Threaded seat for an M10 bolt in the frame of a delivery vehicle.

- Sits in a square steel tube, 40 mm high with 3 mm walls; the flat of its top is 28 mm wide.
- Eight per vehicle carry a cargo body. Its floor must clear a plastic skin whose edge lies 3 mm above the tube.
- Four more hold a battery, which slides in over a 5 mm stack on the tube and must not catch on the seat. The stack's holes for the seats are 21 mm wide in its lower 2 mm and 20.4 mm above.
- Load: 450 kg on eight seats at 3 g, so 1.7 kN each, plus the bolt's preload of about 25 kN.
- Bolts go in from above and are changed often. Rain and dirt reach the thread.
- 3600 a year for both uses.

A thread in a 3 mm wall would strip, and a bolt's preload would dent the tube. So the seat is a solid pin that passes through both walls and is welded to them: 20 mm round bar, 45 mm long. It ends flush below and stands 5 mm proud above. That clears the skin's edge by 2 mm and lies exactly level with the battery's 5 mm stack, so one piece serves both places.

Neither end can be left square, though. A pin that stands only 0.2 mm too high would catch the battery, so the top edge has a 0.5 mm chamfer. Under the battery's feet, which have slots of 11 x 17 mm for the bolts, that leaves a face of 122 mm², which bears the preload at 204 MPa. A 1 mm chamfer would leave 93 mm² at 268 MPa, above the yield of S235. And the stack's holes leave 0.2 mm round the pin, which is no room for a weld on top. So the foot has a 2 mm chamfer, filled with weld and ground flush, and the battery's four seats are welded only there. Tightening a greased bolt to 25 kN takes about 40 N m, which puts about 32 MPa on that weld. But if a pin stood lower than the stack, its bolt would pull it upward with up to 25 kN, or 199 MPa on the weld's 126 mm². So these four are welded in a jig that holds their tops 5.1 to 5.3 mm above the tube. Even at 5.3 mm the top's chamfer starts 0.2 mm below the top of the stack, so the battery rides up it.

Around the thread remains a ring of 236 mm². The preload puts 25 kN / 236 = 106 MPa on it, well below the yield of S235; the cargo adds 7 MPa.

M10 is tapped right through. The bolt has far more thread than it needs, and water and dirt fall out below. The pin is sawn, chamfered at both ends, drilled and tapped in a jig, then welded, and its thread is plugged while the frame is powder coated. That leaves the thread bare, so it is greased after coating and at each change of bolt, or it would rust and seize.

The model, in build123d:

```python
"""Cargo insert."""

import math
from typing import NamedTuple
from build123d import *

TUBE = 40
INSERT_D = 20
INSERT_PROUD = 5
TOP_CHAMFER, FOOT_CHAMFER = 0.5, 2  # lets the battery slide over; takes a weld that is ground flush
BOSS_D = 12
PROFILE_BORE = 6.8
CUT = Mode.SUBTRACT
UP = (0, 0, 1)


def sin(degrees):
    return math.sin(math.radians(degrees))


def cos(degrees):
    return math.cos(math.radians(degrees))


def rod(d, start, end, place=Location()):
    """A cylinder along the z of place."""
    return place * Solid.make_cylinder(d / 2, end - start, Plane((0, 0, start)))


def outline(points):
    """A face through (x, y) or (x, y, corner radius)."""
    with BuildSketch(mode=Mode.PRIVATE) as sketch:
        ring = [p[:2] for p in points]
        clockwise = sum((b[0] - a[0]) * (b[1] + a[1]) for a, b in zip(ring, ring[1:] + ring[:1])) > 0
        Polygon(*(ring[::-1] if clockwise else ring), align=None)
        for x, y, radius in (p for p in points if len(p) > 2 and p[2]):
            fillet(sketch.vertices().sort_by_distance((x, y, 0))[0], radius)
    return sketch.sketch


def turned(profile):
    """A round piece about z from its half section, (radius, z) or (radius, z, corner radius)."""
    with BuildPart(mode=Mode.PRIVATE) as part:
        revolve(Plane.XZ * outline(profile), Axis.Z)
    return part.part


PITCH = {3: 0.5, 4: 0.7, 5: 0.8, 6: 1, 8: 1.25, 10: 1.5, 12: 1.75}


class Hole(NamedTuple):
    """Drilled against the z of its place. A tapped one has d and depth of its thread; through: no drill point follows."""
    place: Location
    d: float
    depth: float
    tapped: bool = False
    through: bool = True


def cut_holes(holes):
    for hole in holes:
        r, core = hole.d / 2, (hole.d - PITCH[hole.d]) / 2 if hole.tapped else hole.d / 2
        floor = hole.depth + (3 * PITCH[hole.d] if hole.tapped else 0)
        point = [(r, -hole.depth), (core, -hole.depth), (core, -floor)] if hole.tapped else [(r, -floor)]
        add(rod(hole.d, -hole.depth - 0.5, 1, hole.place) if hole.through else hole.place * turned([(0, 1), (r, 1), *point, (0, -floor - 0.6 * core)]), mode=CUT)


class Bar(NamedTuple):
    """A length of stock from z = 0 up; a mitre leans its end along x."""
    section: dict
    length: float
    holes: list = ()
    mitres: tuple = (0, 0)


def stock_face(section):
    with BuildSketch(mode=Mode.PRIVATE) as face:
        if section["type"] == "box":
            RectangleRounded(section["w"], section["h"], section["r"])
            RectangleRounded(section["w"] - 2 * section["wall"], section["h"] - 2 * section["wall"], section["r"] - section["wall"], mode=CUT)
        elif section["type"] == "polygon":
            add(outline(section["outline"]))
            Circle(PROFILE_BORE / 2, mode=CUT)
        elif section["type"] == "hex":
            RegularPolygon(section["af"] / 2, 6, major_radius=False)
        else:
            Circle(section["d"] / 2)
            if section["type"] == "tube":
                Circle(section["d"] / 2 - section["wall"], mode=CUT)
    return face.sketch


def boss(length, d=BOSS_D, thread=6, mitre=0):
    """A round pin, tapped from its top: right through if it is short or the thread is M10."""
    top = Pos(0, 0, length)
    return Bar({"type": "round", "d": d}, length, [Hole(top, thread, length + 2, True) if length < 26 or thread == 10 else Hole(top, thread, 14, True, False)], (mitre, 0))


CARGO_INSERT = boss(TUBE + INSERT_PROUD, INSERT_D, 10)
spec = CARGO_INSERT

with BuildPart() as part:
    extrude(Pos(0, 0, -40) * stock_face(spec.section), spec.length + 80, dir=UP)
    for z, mitre, keep in zip((0, spec.length), spec.mitres, (Keep.TOP, Keep.BOTTOM)):
        split(bisect_by=Plane((0, 0, z), z_dir=(-sin(mitre), 0, cos(mitre))), keep=keep)
    chamfer(part.edges().group_by(Axis.Z)[0], FOOT_CHAMFER)
    chamfer(part.edges().group_by(Axis.Z)[-1], TOP_CHAMFER)
    cut_holes(spec.holes)

result = part.part
```
